The electronics of a balancing machine stand in a separate cabinet on castors. This part forms its front and left side.

- Outside: 550 mm wide, 470 deep, 1600 high. Heights are from its lower edge, 65 mm above the floor.
- Four panels, each 474 mm wide and centred, lie flush in the front: door 139 to 726 mm, drawer 817 to 888, switch panel 979 to 1121, monitor bezel 1210 to 1536.
- The right wall joins it 20 mm behind the front. Floor, roof and shelves fit between the sides.
- At the back, a door covers an opening 480 mm wide. Its lock is 53 mm from the left side at 935 mm; the cam, 16 mm wide, hangs 28 mm down and must catch.
- A door switch sits on two studs 78 mm apart, 20 mm from the left side, centred at 535 mm.
- Complete, the cabinet weighs an estimated 80 kg and is rolled through doorways.
- Dry, dusty rooms to 35 °C; 120 a year.

Front and left side come from one blank of 1.5 mm DC01, laser-cut and folded, so both front corners are bends and no weld shows there.

- **Right side:** the front turns back by only 20 mm and the wall is butt-welded on. The shell thus stays open for folding and for fitting the shelves.
- **Openings:** 480 mm wide, which leaves a 3 mm gap round each panel and 35 mm of sheet on either side. Bands of 83 to 85 mm remain between the openings.
- **Rear flange:** 35 mm wide, it stiffens the left edge and frames the rear opening.
- **Lock tongue:** the flange alone ends short of the cam. A tongue 40 mm high carries it 32 mm further in, starting 15 mm below the lock's axis, so the cam overlaps it by 13 mm.
- **Sheet:** about 1.15 m² at 1.5 mm weighs 13.6 kg; the welded shelves, floor and roof brace it.

Cut edges are broken by 0.3 mm for the hands, except at the weld seam and the stud holes, before powder coating.

The part in FreeCAD (millimetres):

```python
"""Cabinet shell."""

import math
import FreeCAD as App
import Part
from FreeCAD import Vector

FRONT = Vector(0, -1, 0)
UP = Vector(0, 0, 1)
BOTH = (-1, 1)
SHEET_EDGE = 0.3
CAB_W, CAB_D, CAB_H, CASTOR_H = 550, 470, 1600, 65
SHEET = 1.5
FLANGE = 20
OPENING_W = 480
BEZEL_Z, SWITCH_Z, DRAWER_Z, DOOR_Z = (1272, 1604), (1041, 1189), (879, 956), (201, 794)
INTERLOCK_X = -255
INTERLOCK_Z = 600
INTERLOCK_STUD = 39
INTERLOCK_STUDS = [(INTERLOCK_X, INTERLOCK_Z + j * INTERLOCK_STUD) for j in BOTH]
LOCK_X = -222
LOCK_Z = 1000


def span(ends):
    return ends[1] - ends[0]


def outline(points):
    """A face through the points; a third number is the radius of that square corner."""
    corners = []
    for i, point in enumerate(points):
        corner = Vector(*point[:2])
        radius = point[2] if len(point) > 2 else 0
        before = (Vector(*points[i - 1][:2]) - corner).normalize()
        after = (Vector(*points[(i + 1) % len(points)][:2]) - corner).normalize()
        middle = corner + (before + after) * (radius * (1 - math.sqrt(0.5)))
        corners.append((radius, corner + before * radius, middle, corner + after * radius))
    edges = []
    for (radius, start, middle, end), following in zip(corners, corners[1:] + corners[:1]):
        if radius:
            edges.append(Part.Arc(start, middle, end).toShape())
        edges.append(Part.makeLine(end, following[1]))
    return Part.Face(Part.Wire(edges))


def about(size, centre=0):
    return centre - size / 2, centre + size / 2


def block(x, y, z):
    return Part.makeBox(span(x), span(y), span(z), Vector(x[0], y[0], z[0]))


def folded(path, t=SHEET):
    """The section of a sheet whose middle follows the path round square bends of inner radius t."""
    ways = [(Vector(*b) - Vector(*a)).normalize() for a, b in zip(path, path[1:])]
    sides = {1: [], -1: []}
    for point, before, after in zip(path, [Vector(), *ways], [*ways, Vector()]):
        turn = before.cross(after).z
        for side, edge in sides.items():
            corner = Vector(*point) + UP.cross(before + after) * (side * t / 2)
            edge.append((corner.x, corner.y, t if turn * side > 0 else 2 * t) if turn else (corner.x, corner.y))
    return sides[-1] + sides[1][::-1]


def break_rims(shape, size, t=SHEET, seam=None):
    """Breaks both edges of each cut that a sheet has so far; a butt seam, at that y, stays square."""
    cuts = [face for face in shape.Faces if 2 * face.Area < t * face.OuterWire.Length and round(face.CenterOfMass.y, 3) != seam]
    return shape.makeChamfer(size, [edge for face in cuts for edge in face.Edges if abs(edge.Length - t) > 1e-4])


side, front, back = (CAB_W - SHEET) / 2, SHEET / 2, CAB_D - SHEET / 2
section = outline(folded([(-OPENING_W / 2, back), (-side, back), (-side, front), (side, front), (side, FLANGE)]))
shell = section.extrude(Vector(0, 0, CAB_H))
for low, high in (BEZEL_Z, SWITCH_Z, DRAWER_Z, DOOR_Z):
    shell = shell.cut(block(about(OPENING_W), (0, SHEET), (low - CASTOR_H, high - CASTOR_H)))
tongue = block((-OPENING_W / 2, LOCK_X + 14), (CAB_D - SHEET, CAB_D), about(40, LOCK_Z - CASTOR_H - 35))  # the lock catches behind this tongue
shell = shell.fuse(tongue).removeSplitter()
shell = break_rims(shell, SHEET_EDGE, seam=FLANGE)
for x, z in INTERLOCK_STUDS:
    shell = shell.cut(Part.makeCylinder(4 / 2, SHEET, Vector(x, CAB_D, z - CASTOR_H), FRONT))

result = shell
Part.show(result)
```
